For freight, a positioning platform's moving plate is held by a removable frame on four posts. This piece ties two neighbouring posts together across the top, so that they can't lean apart under the knocks of carriage. The posts are 10 mm square with M6 threads in their ends, 134.1 mm apart. Another rail of the frame, 10 mm thick, lies between this piece and each post, and one M6 × 30 screw at each corner passes through both. The customer must see at a glance that the frame is still on before switching the platform on. 300 a year.

The job is a tie between two screws, and a sawn length of 10 mm square 6061 bar does it. The section matches the posts, and the thickness suits the screw: 30 mm less two rails of 10 leaves 10 mm in the post's thread.

Two 6.6 mm holes, 134.1 mm apart, pass the M6 screws with enough play for the posts' tolerances. They leave 1.7 mm of metal at each side, which is enough because the clamped joint carries the load by friction.

The bar runs 5.5 mm past each hole's centre, 145.1 mm in all, which leaves 2.2 mm of metal beyond each hole. It is tumbled after drilling, since people handle it, and anodised red, so that nobody overlooks the frame.

CAD program (CadQuery, mm):

```python
"""Short rail."""

import math
import cadquery as cq

CLEAR = {2: 2.4, 2.5: 2.9, 3: 3.4, 4: 4.5, 5: 5.5, 6: 6.6}
BASE_D = 348
BAR = 10
POST_ANGLE = 22
RAIL_END = 5.5
POST_R = (BASE_D + BAR) / 2
POST_Y = POST_R * math.sin(math.radians(POST_ANGLE))

result = (
    cq.Workplane("XY")
    .box(2 * (POST_Y + RAIL_END), BAR, BAR, centered=(True, True, False))
    .faces(">Z")
    .workplane(origin=(0, 0, BAR))
    .pushPoints([(-POST_Y, 0), (POST_Y, 0)])
    .hole(CLEAR[6])
)
```
